A drone's folding arm swings on this piece through about 100°, by hand, a few times a day.

- The arm has a 5.00 mm reamed bore, 25.3 mm long.
- Two cheeks stand 32 mm apart. Each has a 5 mm seat, 2 mm deep, facing the other.
- An M2.5 screw through each cheek reaches 6.6 mm beyond the floor of its seat and holds the cheeks together. These screws must carry no shear.
- In flight the arm pulls square to the pivot with 377 N.
- The motor is 264 mm out, so looseness here is magnified ten times.
- Rings with a 5.1 mm bore slide over the piece at assembly.

Needed: 6,000 a year, as light as the load allows.

A 5 mm pin that is tapped at both ends has little metal left, so the alloy must be strong. With the pull spread evenly along the bore, the moment at mid-length is 188 N × 10.7 mm = 2.0 N m. On a section modulus of 11.6 mm³ that is about 175 MPa. 7075-T6 yields near 500 MPa and keeps the part light.

It is turned from bar and ground to 4.95 mm. The 0.05 mm of clearance lets the arm turn, and costs 0.05 / 25.3 × 264 = 0.5 mm each way at the motor.

At 36 mm long it fills both seats, so the cheeks carry the load on the sleeve and the screws only draw them together. Threads are 7.5 mm deep for 6.6 mm of screw. The ends have 0.3 mm chamfers to enter seats and rings.

CAD program (OpenSCAD, mm):

```openscad
// Pivot sleeve.

$fn = 96;

SCREW = 2.5;
TAP_DRILL = 2.05;
ROD_CHAMFER = 0.3;
CHEEK_SPAN = 32;
PIVOT_D = 5;
PIVOT_SEAT = 2;  // the sleeve's ends lie this deep in the cheeks, so that its screws carry no shear
SLEEVE_D = PIVOT_D - 0.05;
SLEEVE_L = CHEEK_SPAN + 2 * PIVOT_SEAT;
SLEEVE_THREAD = 7.5;
eps = 0.01;

module rod(d, length, thread) {
    difference() {
        rotate_extrude()
            polygon([
                [0, 0],
                [d / 2 - ROD_CHAMFER, 0],
                [d / 2, ROD_CHAMFER],
                [d / 2, length - ROD_CHAMFER],
                [d / 2 - ROD_CHAMFER, length],
                [0, length]
            ]);
        translate([0, 0, -eps])
            cylinder(d = TAP_DRILL, h = length + 2 * eps);
        for (z = [-eps, length - thread])
            translate([0, 0, z])
                cylinder(d = SCREW, h = thread + eps);
    }
}

rod(SLEEVE_D, SLEEVE_L, SLEEVE_THREAD);
```
